- Carries a forefinger's push from a tab above a lantern's lid to a hub inside it, which turns the colour filters.
- Datum: the hub's upright axis; z from the table.
- Hub: 20 mm across, 5 mm bore, solid from z = 171.5 to 186. It will be cut to receive this part, which must not twist or slip in it.
- The lid closes off the space above the hub at z = 187. The only way out is a slot in its sloping side, between 20.5 and 27.5 mm radius and z = 178 to 187.
- Finger tab: two ears at 29.5 mm radius, at z = 211.3 and 223.3, welded on.
- Motion: 28° each way; the slot's ends stop it 1.5° later.
- Worst load: 30 N sideways at z = 217 against a stop.
- Rain, and wear from fingers. 2,000 yearly.

One bent wire can do the whole job: a hook down into the hub, a crank out through the slot at z = 183.5, and an upright to the tab.

The push acts 34 mm above the crank, so the corner sees 30 × 33.8 = 1,014 N·mm. In 3 mm wire that is 1,014 × 32/(π × 3³) = 380 MPa, and in 2.5 mm wire about 660 MPa. I take 3 mm C45 steel. Soft, it would be at or past its yield, so it is hardened and tempered after bending and after the tab is welded on.

The hook stands at 6.5 mm radius, near the middle of the hub's wall between bore and rim, and reaches 9.5 mm down from the crank's centre line. A straight end would let the crank roll about its own length under the offset push; the hook prevents that.

Both bends have 3.5 mm radius. The wire is painted against rust, except for the hook, which is bonded in.

The model, in FreeCAD:

```python
"""Lever."""

import math

import FreeCAD as App
import Part
from FreeCAD import Vector

WIRE_D = 3
WIRE_Z = 183.5
WIRE_BEND = 3.5
CRANK_R = 29.5
TAB_Z = 217.3
TAB_BAND = 12
HOOK_R, HOOK_L = 6.5, 9.5  # the wire lies in a groove of the hub and hooks down into it, so that it can't twist

start = Vector(-HOOK_R, 0, WIRE_Z - HOOK_L)
hook_a = Vector(-HOOK_R, 0, WIRE_Z - WIRE_BEND)
hook_b = Vector(-HOOK_R - WIRE_BEND, 0, WIRE_Z)
crank_a = Vector(-CRANK_R + WIRE_BEND, 0, WIRE_Z)
crank_b = Vector(-CRANK_R, 0, WIRE_Z + WIRE_BEND)
end = Vector(-CRANK_R, 0, TAB_Z + TAB_BAND / 2)

# from the corner of a bend to the middle of its arc, along x and z
mid = WIRE_BEND * (1 - math.sqrt(0.5))

line = Part.Wire([
    Part.LineSegment(start, hook_a).toShape(),
    Part.Arc(hook_a, Vector(-HOOK_R - mid, 0, WIRE_Z - mid), hook_b).toShape(),
    Part.LineSegment(hook_b, crank_a).toShape(),
    Part.Arc(crank_a, Vector(-CRANK_R + mid, 0, WIRE_Z + mid), crank_b).toShape(),
    Part.LineSegment(crank_b, end).toShape(),
])

profile = Part.Wire([Part.makeCircle(WIRE_D / 2, start)])
result = line.makePipeShell([profile], True, False)
Part.show(result)
```
